A standing humanoid that never walks needs a rigid member from each knee to its pelvis, on a line that leans 7° inward from the vertical. Measured along that line from the middle of the knee, the knee block offers a round socket of 32.3 mm with its floor at 4 mm and its mouth at 48 mm, crossed from side to side by an M8 bolt at 26 mm, where an M8 set screw also presses on the member from behind and takes up its play; the level underside of the pelvis plate, 8 mm of S235 with a 14 mm vent hole above the member, meets the line at 343.7 mm, and the leg's covers grip the member on a diameter of 32 mm. A visitor's push on the chest brings 32 N m fore and aft to the knee end, with about 100 N of weight, in dry indoor air; 80 are needed a year.

Socket and covers fix the outside at 32 mm, so wall, ends and material are left to choose. I take S235 tube with a 5 mm wall, because it welds straight to the S235 pelvis plate. Its section modulus is 2,500 mm³, so 32 N m gives 13 MPa; the wall is there for stiffness and for a sound weld.

The tube is sawn to length and cross-drilled, with no other machining. The lower end is square and stands on the socket's floor, so weight passes through the end face and not through the bolt. The upper end is mitred by 7° to lie flat under the level plate, and the open bore meets the vent hole, which lets gas out during welding.

The bolt hole is 9 mm for the M8. It runs from side to side, so it lies near the neutral axis when the push bends the post fore and aft.

The model, in build123d:

```python
"""Thigh post. Tube along the leg, from the knee's middle; its far end is mitred level."""

import math
from build123d import *

X = Vector(1, 0, 0)
PLATE_T = 12
CLEARANCE = {2: 2.4, 2.5: 2.9, 3: 3.4, 4: 4.5, 5: 5.5, 8: 9, 12: 13.5}
POST_D = 32
POST_WALL = 5
POST_LEAN = 7
PAD_H = 18
PELVIS_Z = 922
KNEE_AT = 555
KNEE_WEB = 8
KNEE_BOLT = 26
KNEE_BOLT_D = 8
HIP_AT = (PELVIS_Z - PLATE_T - PAD_H) / math.cos(math.radians(POST_LEAN))


def rod(d, start, end):
    start, end = Vector(start), Vector(end)
    return Solid.make_cylinder(d / 2, (end - start).length, Plane(start, z_dir=end - start))


def peg(d, at, way, length, back=0):
    """A cylinder from `back` behind a point to `length` along a direction."""
    at, way = Vector(at), Vector(way).normalized()
    return rod(d, at - way * back, at + way * length)


def cut(*solids):
    add(list(solids), mode=Mode.SUBTRACT)


thigh = True

end = HIP_AT - KNEE_AT if thigh else -KNEE_AT
with BuildPart() as post:
    with BuildSketch(Plane.XY.offset(math.copysign(KNEE_WEB / 2, end))):
        Circle(POST_D / 2)
        Circle(POST_D / 2 - POST_WALL, mode=Mode.SUBTRACT)
    extrude(amount=end * 1.1)
    lean = math.radians(POST_LEAN)
    split(bisect_by=Plane((0, 0, end), z_dir=(math.sin(lean), 0, math.cos(lean))), keep=Keep.BOTTOM if thigh else Keep.TOP)
    cut(peg(CLEARANCE[KNEE_BOLT_D], (0, 0, math.copysign(KNEE_BOLT, end)), X, POST_D, POST_D))

result = post.part
```
